- Keeps cardboard dust off a guide rail along one 2,400 mm section of a robot track. Nobody steps on it.
- Datum: bed centre line (y = 0), floor (z = 0), middle of the section.
- It fixes to the beam's outer face, y = 495, by M6 threads at z = 154 and x = ±250, ±750 and ±1,150.
- The carriage runs beneath it, out to y = 460 and, with the lines on its deck, up to z = 282.
- Up to z = 360, taller parts of the carriage pass inside y = 323.
- At the section's ends, joint plates rise beside the rail to y = 470 at z = 206 and y = 490 at z = 183.
- Three props of 1 kg each, joined to its inside, stand on the beam and support its top.
- Top no higher than z = 330. Covers follow end to end.
- 320 a year.

The cover has to reach over a moving carriage from one side only, so its shape follows what passes under it. It is 2 mm DC01, laser-cut, bent in four places and painted.

The roof's underside is at z = 298, 16 mm above the lines on the deck. The side wall's inner face is at y = 473, 13 mm outside the deck. Below z = 206 a sloping shoulder steps out over the joint plates to the beam's face, and the sheet ends at z = 140, below its screws.

The inner edge stops at y = 325, clear of the tall parts of the carriage. A 12 mm lip is folded down there to stiffen the free edge.

Screw holes are 7.5 mm for M6, which lets a long sheet be lined up with its neighbours. At 2,399 mm it leaves 1 mm between covers. It weighs about 12 kg, or 15 kg with its props, so one person can lift it off.

The model, in FreeCAD:

```python
"""Side cover."""

import math

import FreeCAD as App
import Part
from FreeCAD import Vector

SECTION_L = 2400
END_T = 50  # end blocks and stop blocks
BEAM_W = 100
BEAM_Y = 395
BEAM_OUT = BEAM_Y + BEAM_W
COVER_T, COVER_R, COVER_GAP = 2, 4, 1
COVER_TOP, COVER_IN, COVER_OUT, COVER_LIP = 300, 325, 475, 12
COVER_KNEE, COVER_HIP, COVER_HEM = 206, 183, 140  # the shoulder's upper and lower crease, and the lower edge
COVER_LINE = [(COVER_IN + COVER_T / 2, COVER_TOP - COVER_LIP), (COVER_IN + COVER_T / 2, COVER_TOP - COVER_T / 2), (COVER_OUT - COVER_T / 2, COVER_TOP - COVER_T / 2),
              (COVER_OUT - COVER_T / 2, COVER_KNEE), (BEAM_OUT + COVER_T / 2, COVER_HIP), (BEAM_OUT + COVER_T / 2, COVER_HEM)]
COVER_SCREW_Z, COVER_SCREW_X, COVER_HOLE = 154, (-1150, -750, -250, 250, 750, 1150), 7.5
END_SCREW_IN = 12
END_SCREW_Y = 400
END_COVER_X = (*COVER_SCREW_X[:-1], SECTION_L / 2 + END_T - END_SCREW_IN)


def folded(line, thickness, radius, x):
    """The section of a sheet bent along this middle line."""
    points = [Vector(x, y, z) for y, z in line]
    ways = [(q - p).normalize() for p, q in zip(points, points[1:])]
    normals = [Vector(0, -d.z, d.y) for d in ways]
    r = radius + thickness / 2
    rails, starts, ends = [], [], []
    for w in (thickness / 2, -thickness / 2):
        rail = []
        last = points[0] + normals[0] * w
        starts.append(last)
        for i in range(1, len(points) - 1):
            a, b = ways[i - 1], ways[i]
            half = a.getAngle(b) / 2
            setback = r * math.tan(half)
            turn = 1 if a.cross(b).x > 0 else -1
            inward = (b - a).normalize()
            centre = points[i] + inward * (r / math.cos(half))
            p = points[i] - a * setback + normals[i - 1] * w
            q = points[i] + b * setback + normals[i] * w
            middle = centre - inward * (r - turn * w)
            rail += [Part.LineSegment(last, p).toShape(), Part.Arc(p, middle, q).toShape()]
            last = q
        ends.append(points[-1] + normals[-1] * w)
        rail.append(Part.LineSegment(last, ends[-1]).toShape())
        rails.append(rail)
    edges = [*rails[0], Part.LineSegment(*ends).toShape(), *reversed(rails[1]), Part.LineSegment(*starts).toShape()]
    return Part.Face(Part.Wire(edges))


def cover_span(end):
    """From and to along x; end is 1 or -1 where the cover runs on over an end block."""
    half = (SECTION_L - COVER_GAP) / 2
    return -half - (END_T + COVER_GAP / 2) * (end < 0), half + (END_T + COVER_GAP / 2) * (end > 0)


def cover_holes(end):
    """Places along x of the holes in the side and in the top."""
    return ([end * x for x in END_COVER_X], [end * END_COVER_X[-1]]) if end else (COVER_SCREW_X, [])


end = 0

(start, stop), (side, top) = cover_span(end), cover_holes(end)
sheet = folded(COVER_LINE, COVER_T, COVER_R, start).extrude(Vector(stop - start, 0, 0))
holes = [Part.makeCylinder(COVER_HOLE / 2, 4 * COVER_T, Vector(x, BEAM_OUT - 2 * COVER_T, COVER_SCREW_Z), Vector(0, 1, 0)) for x in side]
holes += [Part.makeCylinder(COVER_HOLE / 2, 4 * COVER_T, Vector(x, END_SCREW_Y, COVER_TOP - 2 * COVER_T)) for x in top]

result = sheet.cut(holes)
Part.show(result)
```
